Torque of up to 2 N m has to get from a shaft coupling into a belt pulley. The pulley's hub is 42 mm long with a 12 mm H7 bore and a 4 mm keyway, 1.8 mm deep, along its whole length; an M4 set screw at mid-length, 90 degrees from the keyway, holds the shaft endwise. Measured from the hub's middle, the box around it ends at 23.5 mm, the coupling's 12 mm clamping bore covers 30.5 to 40.5 mm, and the next shaft begins at 46.5 mm or further out. A third of the shafts go into a hub 52 mm long, where everything outside the hub lies 5 mm further out; the same part should serve there. The key is a 4 x 4 x 20 mm parallel key. The pulley has its own bearings. Indoor use, 600 a year.

Bore and coupling fix a 12 mm shaft, and 2 N m is little for it: 2,000 / 338 mm³ = 6 MPa in torsion before the keyway. So the material is chosen for easy turning and bare use indoors: stainless 303, turned on a centre to 11.98 mm so that it slides into hub and coupling.

It is 61.5 mm long. The inner end lies flush with the 42 mm hub, and the outer end stops at 40.5 mm, where the coupling's clamping bore ends, at least 6 mm short of the next shaft.

The keyway is milled 20 mm long and 4 mm wide around the hub's middle, with closed round ends that trap the key. The key's straight flanks carry 2,000 / 6 / (16 x 1.5) = 14 MPa.

In the 52 mm hub the shaft simply sits 5 mm further out. The hub's keyway runs right through, and the shaft has no shoulder or flat that would tie it to one position. Both ends have 0.4 mm chamfers.

The model, in CadQuery:

```python
"""Stub shaft."""

import cadquery as cq

LEAD_IN = 0.4
HUB_LENGTH = 42
SHAFT_D, SHAFT_PLAY = 12, 0.02
KEY_W = 4
KEY_LENGTH = 20
KEY_SUNK = 2.5
BOX_W = 47
STUB_REACH = 17  # of the shaft beyond the box
STUB_LENGTH = HUB_LENGTH / 2 + BOX_W / 2 + STUB_REACH
start = -HUB_LENGTH / 2
end = STUB_LENGTH - HUB_LENGTH / 2

keyway = (
    cq.Workplane("YZ")
    .workplane(offset=SHAFT_D / 2 - KEY_SUNK)
    .slot2D(KEY_LENGTH, KEY_W, angle=90)
    .extrude(KEY_SUNK)
)

result = (
    cq.Workplane("XY")
    .workplane(offset=start)
    .circle((SHAFT_D - SHAFT_PLAY) / 2)
    .extrude(end - start)
    .edges("%CIRCLE")
    .chamfer(LEAD_IN)
    .cut(keyway)
)
```
